We need the large wheel of the first gear stage in a robot's swing drive. It sits on a hollow input sleeve. Zero is the sleeve's 140 mm shoulder. Above it is a seat 130.04 mm across and 36 mm long, which ends at a ball bearing. The seat carries a key 14 mm wide and 26 mm long, centred at 15 mm, with its top 68.5 mm from the axis. The pinion has 24 straight teeth of module 2.5 and 20° pressure angle, from 0 to 33 mm high, with its axis 185 mm away. The housing's wall is 168 mm from the axis.

Peak torque on the wheel is 250 N m, both ways, at up to 570 rpm in grease. A reducer of 36 follows, so a little play is harmless. Yearly need: 1,000.

The centre distance fixes the teeth: 2 x 185/2.5 - 24 = 124. The tips then lie at 157.5 mm, 10.5 mm clear of the wall. The face is 30 mm wide, inside the pinion's 33, and leaves 6 mm to the bearing. Peak tooth force is 250/0.155 = 1,600 N, about 48 MPa at the root, so wear counts more than strength.

That is why I use 16MnCr5, hobbed and case-hardened. Hardening distorts a wheel this size, and the flanks aren't ground afterwards, so the teeth are cut with 0.22 mm of backlash. After the reducer, little of it is left.

Only the bore is ground after hardening, to 129.985 mm, which presses onto the 130.04 mm seat and centres the wheel. A broached keyway, 14 mm wide, backs up the press fit. The blank is a plain disc without a hub.

The part in CadQuery (millimetres):

```python
"""Centre gear."""

import math
import cadquery as cq

NIP = 0.015  # a pressed gear's bore is so much under size
LEAD = 0.5  # lead-in chamfer
KEY_PLAY = 0.2

MODULE, TEETH, FACE = 2.5, 124, 30
KEY_SHAFT, KEY_WIDTH, KEY_HEIGHT, KEY_SUNK = 130, 14, 9, 5.5
KEY_TOP = KEY_SHAFT / 2 - KEY_SUNK + KEY_HEIGHT


def polar(radius, angle):
    return radius * math.cos(math.radians(angle)), radius * math.sin(math.radians(angle))


def backlash(module, teeth):
    """Running play, and room for what the quench distorts and grows."""
    return round(0.025 * module + 0.03 + 0.0004 * module * teeth, 2)


def half_tooth(module, teeth, radius):
    """Half the angle, in degrees, of a 20 degree involute tooth at a radius."""
    pitch, pressure = module * teeth / 2, math.radians(20)
    angle = math.acos(min(1, pitch * math.cos(pressure) / radius))
    return math.degrees((math.pi * module / 2 - backlash(module, teeth)) / (2 * pitch) + math.tan(pressure) - pressure - math.tan(angle) + angle)


def tooth_gap(flank, height):
    """The gap between two teeth, about the x axis, from three points of its flank."""
    other = lambda p: (p[0], -p[1])
    start, middle, end = flank
    over = (end[0] + 1, end[1])
    return (
        cq.Workplane("XY")
        .moveTo(*start)
        .threePointArc(middle, end)
        .lineTo(*over)
        .lineTo(*other(over))
        .lineTo(*other(end))
        .threePointArc(other(middle), other(start))
        .close()
        .extrude(height)
    )


pitch = MODULE * TEETH / 2
root, tip = pitch - 1.25 * MODULE, pitch + MODULE
flank = [polar(r, 180 / TEETH - half_tooth(MODULE, TEETH, r)) for r in (root, (root + tip) / 2, tip + 0.2)]

blank = (
    cq.Workplane("XY")
    .circle(tip)
    .circle((KEY_SHAFT - NIP) / 2)
    .extrude(FACE)
    .faces("<Z or >Z")
    .edges()
    .chamfer(LEAD)
)

gap = tooth_gap(flank, FACE).val()
gaps = (
    cq.Workplane("XY")
    .polarArray(0, 180 / TEETH, 360, TEETH)
    .eachpoint(lambda loc: gap.moved(loc))
)

keyway = cq.Workplane("XY").box(KEY_TOP + KEY_PLAY, KEY_WIDTH, FACE, centered=(False, True, False))

result = blank.cut(gaps).cut(keyway)
```
